- First reduction after the motor in a battery window opener, where noise is close to the user.
- Worm: brass, one start, right-handed, module 0.4, pitch diameter 4.8 mm, lead angle 4.8°. Its thread is 0.55 mm thick at the pitch diameter, 0.08 mm less than standard. Its axis crosses at 10 mm, square to the wheel's. The ratio is 39 to 1.
- The wheel drives a steel pinion on the same axis: 11 teeth, module 0.5, profile shift +0.35, 11 mm long, bore 2.6 mm. Only the top 4 mm of it is free for the wheel, with the worm's axis at mid-height there.
- Room round the axis: housing wall 8.6 mm away; another pinion, 8.8 mm in diameter, at 13.75 mm.
- 0.12 N m at full load, and half as much again at peak; 187 rpm unloaded.
- Greased, 0 to 45 °C. Make 20,000 a year.

A fast worm slides on every tooth, so I pair the brass with acetal, which runs quietly and wears little in grease. Whether its teeth are strong enough is still open: 0.12 N m on a 7.8 mm pitch radius is 15 N. At peak, about 23 N on a tooth 4 mm wide and 0.52 mm thick is 11 MPa in shear. Bending is harder on it: the force acts 0.6 mm above a root 0.69 mm thick, which makes about 44 MPa at peak and 29 MPa at full load. Acetal yields at about 65 MPa in a cool room, but at only some 50 MPa at 45 °C. The worm also bears mostly on the middle of each tooth, which this sum leaves out: if less than about 3.5 mm of the 4 mm width carries the load, the peak passes 50 MPa. So the wheel must still prove itself at peak load and 45 °C before the mould is ordered.

Thirty-nine teeth of module 0.4 with a profile shift of -0.5 bring the centres to 10 mm. The outside is then 16 mm, 0.6 mm clear of the housing. The teeth are 0.04 mm thicker than their profile calls for, since plastic is the weaker side of the pair.

A plain blank is moulded round the pinion's own teeth, which then carry the torque with no key or glue. Moulding alone might leave the rim off centre, so the right-hand teeth are hobbed afterwards, true to the pinion's bore.

CAD program (FreeCAD, mm):

```python
"""Worm wheel. Moulded round the upper end of its pinion; right-hand teeth."""

import math
import FreeCAD as App
import Part
from FreeCAD import Vector

BACKLASH = 0.05
FIRST_MODULE = 0.5
FIRST_TEETH = 11
FIRST_SHIFT = 0.35
WORM_MODULE, WORM_WHEEL_TEETH, WORM_SHIFT, WORM_PITCH_D = 0.4, 39, -0.5, 4.8
LEAD_ANGLE = math.degrees(math.atan(WORM_MODULE / WORM_PITCH_D))  # under 5 degrees: it holds the sash without power
WORM_WHEEL_PLUS = 0.04  # the thread is thin, so that the plastic teeth can be this much thicker
WHEEL_W = 4


def slope(degrees):
    return math.tan(math.radians(degrees))


def polar(radius, degrees):
    return Vector(radius * math.cos(math.radians(degrees)), radius * math.sin(math.radians(degrees)), 0)


def teeth(module, count, shift, backlash=BACKLASH):
    """Involute teeth of 20 degrees; one points along +x."""
    pitch_r = module * count / 2
    base, root, tip = pitch_r * math.cos(math.radians(20)), pitch_r + module * (shift - 1.25), pitch_r + module * (shift + 1)
    thick = module * (math.pi / 2 + 2 * shift * slope(20)) - backlash

    def half_angle(r):
        roll = math.acos(min(base / r, 1))
        return math.degrees(thick / 2 / pitch_r + slope(20) - math.radians(20) - math.tan(roll) + roll)

    def arc(points):
        return Part.Arc(*points).toShape()

    start = max(base, root)
    radii = [start, start + 0.4 * (tip - start), tip]
    foot = half_angle(start)
    edges = []
    for k in range(count):
        turn = 360 * k / count
        if root < base:
            edges.append(Part.makeLine(polar(root, turn - foot), polar(base, turn - foot)))
        edges.append(arc([polar(r, turn - half_angle(r)) for r in radii]))
        edges.append(arc([polar(tip, turn + a) for a in (-half_angle(tip), 0, half_angle(tip))]))
        edges.append(arc([polar(r, turn + half_angle(r)) for r in reversed(radii)]))
        if root < base:
            edges.append(Part.makeLine(polar(base, turn + foot), polar(root, turn + foot)))
        edges.append(arc([polar(root, turn + a) for a in (foot, 180 / count, 360 / count - foot)]))
    return Part.Wire(edges)


def pinion_teeth():
    return teeth(FIRST_MODULE, FIRST_TEETH, FIRST_SHIFT)


WORM_WHEEL_TWIST = math.degrees(WHEEL_W * slope(LEAD_ANGLE) / (WORM_MODULE * WORM_WHEEL_TEETH / 2))

# the helix turns the profile as it goes up the axis
axis = Part.Wire([Part.makeLine(Vector(0, 0, 0), Vector(0, 0, WHEEL_W))])
helix = Part.Wire(Part.makeHelix(360 / WORM_WHEEL_TWIST * WHEEL_W, WHEEL_W, 1).Edges)
sweep = Part.BRepOffsetAPI.MakePipeShell(axis)
sweep.setAuxiliarySpine(helix, True, 0)
sweep.add(teeth(WORM_MODULE, WORM_WHEEL_TEETH, WORM_SHIFT, -WORM_WHEEL_PLUS))
sweep.build()
sweep.makeSolid()
wheel = sweep.shape()

wheel = wheel.cut(Part.Face(pinion_teeth()).extrude(Vector(0, 0, WHEEL_W)))

result = wheel
Part.show(result)
```
